- **Function:** drives the hollow input shaft of a robot's forearm joint from a toothed belt, at half the motor's speed.
- **Belt:** HTD 5M, 9 mm wide; the motor's pulley has 26 teeth and flanges. The belt is slid on sideways after the pulley is in place.
- **Shaft:** datum is its end face, with z toward the bearing. A Ø69.96 seat runs from z = 0 to 12. Six M3 threads, 8 deep, lie on Ø63 in the end face.
- **Belt position:** z = −6 to 3.
- **Bearing:** its face is at z = 13. The housing narrows to Ø86 at z = 10.
- **Inside:** a Ø51.6 sleeve passes through and turns at another speed.
- **Load:** motor peak 3.8 N m; about 2,600 rpm at the pulley.
- **Quantity:** 300 a year.

Half speed from 26 teeth means 52 teeth, with a tip diameter of 81.6 mm. The motor's pulley already guides the belt with its flanges, so this one is plain and the belt slides on.

The torque is 7.6 N m, a belt pull of 7.6 / 0.0414 = 184 N. Aluminium 6061-T6 carries that and keeps the fast side of the drive light. The body is turned from tube, then the grooves are milled.

- A Ø70 bore, 11 mm long, centres the pulley on the shaft seat.
- A 7 mm web bears on the shaft's end and takes the six M3 screws. They share 7.6 / 0.0315 = 241 N, or 40 N each, by friction.
- The web's bore is 56 mm, 2.2 mm clear of the sleeve all round.
- Behind the teeth the body steps down to Ø76. That is below the groove roots at Ø77.2, so the cutter runs out freely, and it enters the Ø86 housing bore. The pulley stops 2 mm short of the bearing.

The part in build123d (millimetres):

```python
"""J4 pulley, for the forearm joint. The shaft's end face, the brief's z = 0, lies at z = 60 here; z runs toward the bearing in both."""

import math
from collections import namedtuple
from build123d import *

X, Y, Z = Vector(1, 0, 0), Vector(0, 1, 0), Vector(0, 0, 1)
LEAD_IN = 0.5
SEAL_LEAD_ANGLE = 30
PITCH = {3: 0.5, 4: 0.7, 5: 0.8, 6: 1, 8: 1.25, 10: 1.5, 12: 1.75, 20: 1.5}  # M20 x 1.5 is the thread of cable glands
TAP_DRILL = {3: 2.5, 4: 3.3, 5: 4.2, 6: 5, 8: 6.8, 10: 8.5, 12: 10.2, 20: 18.5}
CLEARANCE = {3: 3.4, 4: 4.5, 5: 5.5, 6: 6.6, 8: 9, 10: 11}


def at(origin, way, across=None):
    """A place whose Z points along way."""
    return Plane(origin, across or (Y if abs(Vector(way).X) > 0.99 else X), way).location


def spaced(count, first=0):
    return [first + 360 * k / count for k in range(count)]


def polar(radius, angle):
    return radius * math.cos(math.radians(angle)), radius * math.sin(math.radians(angle))


def placed(place, points, z=0):
    """Flat points, put at a place."""
    return [(place * Pos(x, y, z)).position for x, y in points]


def circle_of(diameter, angles):
    return [polar(diameter / 2, a) for a in angles]


def ring(centre, way, diameter, angles):
    return placed(at(centre, way), circle_of(diameter, angles))


def corners(width, height, x=0, y=0):
    return [(x + i * width / 2, y + k * height / 2) for i, k in ((-1, -1), (1, -1), (1, 1), (-1, 1))]


Cut = namedtuple("Cut", "name kind size depth way points")
J4_BORE = 55
J4_INPUT_SCREWS = spaced(6)
BELT_PITCH = 5
PITCH_LINE = 0.57
GROOVE_DEEP, GROOVE_ROOT, GROOVE_FLARE, GROOVE_LIP = 2.2, 1.6, 7, 0.5  # HTD 5M pulley: depth, root radius, degrees a flank, tip radius
J4_TEETH = 52
BEARING_6814 = (70, 90, 10)


def pitch_radius(teeth):
    return teeth * BELT_PITCH / math.tau


def tip_radius(teeth):
    return round(pitch_radius(teeth) - PITCH_LINE, 2)


def groove_arcs(teeth):
    """The outline of a pulley's groove on the x axis: lip, root and lip, and two arcs that close it outside the pulley."""
    root, lip = tip_radius(teeth) - GROOVE_DEEP + GROOVE_ROOT, tip_radius(teeth) - GROOVE_LIP + 0.02
    x, y = polar(lip, GROOVE_FLARE + math.degrees(math.asin((GROOVE_ROOT + GROOVE_LIP - polar(root, GROOVE_FLARE)[1]) / lip)))
    return [(x, y, -GROOVE_LIP), (root, 0, GROOVE_ROOT), (x, -y, -GROOVE_LIP), *((x + 2 * GROOVE_LIP, s * (y + 0.2), GROOVE_LIP) for s in (-1, 1))]


J4_PULLEY_X = 53
J4_SHAFT_X = 60
J4_BEARING_X = 73
J4_PULLEY_PCD = 63
Round = namedtuple("Round", "start outer bore nose", defaults=[(LEAD_IN, LEAD_IN)])
R_J4_PULLEY = Round(J4_PULLEY_X, [(2 * tip_radius(J4_TEETH), J4_PULLEY_X + 11), (76, J4_BEARING_X - 2)],
    [(J4_BORE + 1, J4_SHAFT_X), (BEARING_6814[0], J4_BEARING_X - 2)])


def flat_ring(diameter, angles, z):
    return ring(Z * z, Z, diameter, angles)


J4_PULLEY_HOLES = Cut("screw holes", "drill", CLEARANCE[3], J4_SHAFT_X - J4_PULLEY_X + 1, -Z, flat_ring(J4_PULLEY_PCD, J4_INPUT_SCREWS, J4_PULLEY_X))


def tangents(arcs, inset=0):
    """For each arc of an outline: its centre, its radius, and the angles of the normals where it begins and ends."""
    arcs = [(Vector(x, y), r - inset) for x, y, r in arcs]
    normals = [math.atan2((b - a).Y, (b - a).X) - math.acos((r - s) / (b - a).length) for (a, r), (b, s) in zip(arcs, arcs[1:] + arcs[:1])]
    return [(centre, r, normals[k - 1], normals[k]) for k, (centre, r) in enumerate(arcs)]


def outline(arcs, inset=0):
    """The face inside an outline."""
    bends = []
    for centre, r, begin, end in tangents(arcs, inset):
        turn = (end - begin) % math.tau if r > 0 else -((begin - end) % math.tau)
        bends.append([centre + Vector(math.cos(begin + turn * t), math.sin(begin + turn * t)) * r for t in (0, 0.5, 1)])
    pairs = zip(bends, bends[1:] + bends[:1])
    return Face(Wire([e for a, b in pairs for e in (Edge.make_three_point_arc(*a), Edge.make_line(a[2], b[0]))]))


def disc(diameter, x=0, y=0):
    return Face(Wire.make_circle(diameter / 2, Plane((x, y, 0))))


def polygon(points):
    return Face(Wire.make_polygon([Vector(*p) for p in points]))


def half_section(points):
    """(diameter, z) points as a face to revolve about Z."""
    return polygon([(d / 2, 0, z) for d, z in points])


def turned(points, place=Location()):
    return place * Solid.revolve(half_section(points), 360, Axis.Z)


def rod(diameter, start, end, place=Location()):
    return place * Solid.make_cylinder(diameter / 2, abs(end - start), Plane((0, 0, min(start, end))))


def prism(face, start, end, place=Location()):
    return place * Solid.extrude(Pos(0, 0, start) * face, Z * (end - start))


def cutter(cut):
    d, deep = cut.size, cut.depth
    if cut.kind == "face":
        return prism(polygon(corners(*d)), 0, deep)
    if cut.kind in ("spot", "clear"):
        return prism(outline(d) if isinstance(d, list) else disc(d), 0, deep)
    if cut.kind == "bore":
        return turned([(0, 0.5), (d + 2 * LEAD_IN, 0.5), (d + 2 * LEAD_IN, 0), (d, -LEAD_IN), (d, -deep), (0, -deep)])
    if cut.kind == "mouth":
        return turned([(0, 0.5), (d + 2 * LEAD_IN, 0.5), (d + 2 * LEAD_IN, 0), (d - 2 * LEAD_IN, -2 * LEAD_IN), (0, -2 * LEAD_IN)])
    if cut.kind == "cone":
        long = deep / math.tan(math.radians(SEAL_LEAD_ANGLE))
        return turned([(0, 0.2), (d + 2 * deep, 0.2), (d + 2 * deep, 0), (d - 2 * deep, -2 * long), (0, -2 * long)])
    if cut.kind == "tap":
        floor = -deep - 3 * PITCH[d]
        return turned([(0, 2), (d, 2), (d, -deep), (TAP_DRILL[d], -deep), (TAP_DRILL[d], floor), (0, floor)])
    return rod(d, -deep, 2)


def machine(*cuts):
    """Takes machined features off the part that is being built."""
    for cut in cuts:
        tool = cutter(cut)
        add([at(p, cut.way) * tool for p in cut.points], mode=Mode.SUBTRACT)


def contour(start, steps, inside=False, nose=(LEAD_IN, LEAD_IN)):
    """The (diameter, z) points along one side of a turned piece, with a lead-in at each end and at each step that stands out."""
    way = 2 * LEAD_IN * (1 if inside else -1)
    points = [(steps[0][0] + way, start), (steps[0][0], start + LEAD_IN)]
    for (d, z), (following, _) in zip(steps, steps[1:]):
        if abs(d - following) < 2:
            points += [(d, z - 1), (following, z)] if (following > d) != inside else [(d, z), (following, z + 1)]
        elif (following > d) != inside:
            points += [(d, z), (following + way, z), (following, z + LEAD_IN)]
        else:
            points += [(d, z - LEAD_IN), (d + way, z), (following, z)]
    d, z = steps[-1]
    return points + [(d, z - nose[1]), (d + math.copysign(2 * nose[0], way), z)]


def lathe_section(shape):
    end = shape.outer[-1][1]
    inside = contour(shape.start, shape.bore, True) if shape.bore else [(0, shape.start), (0, end)]
    return half_section(contour(shape.start, shape.outer, nose=shape.nose) + inside[::-1])


def belt_grooves(teeth, start, end):
    groove = outline(groove_arcs(teeth))
    return [prism(groove, start, end, Rot(0, 0, a)) for a in spaced(teeth, 180 / teeth)]


with BuildPart() as part:
    revolve(lathe_section(R_J4_PULLEY), Axis.Z)
    add(belt_grooves(J4_TEETH, R_J4_PULLEY.start - 1, R_J4_PULLEY.outer[0][1] + 1), mode=Mode.SUBTRACT)
    machine(J4_PULLEY_HOLES)

result = part.part
```
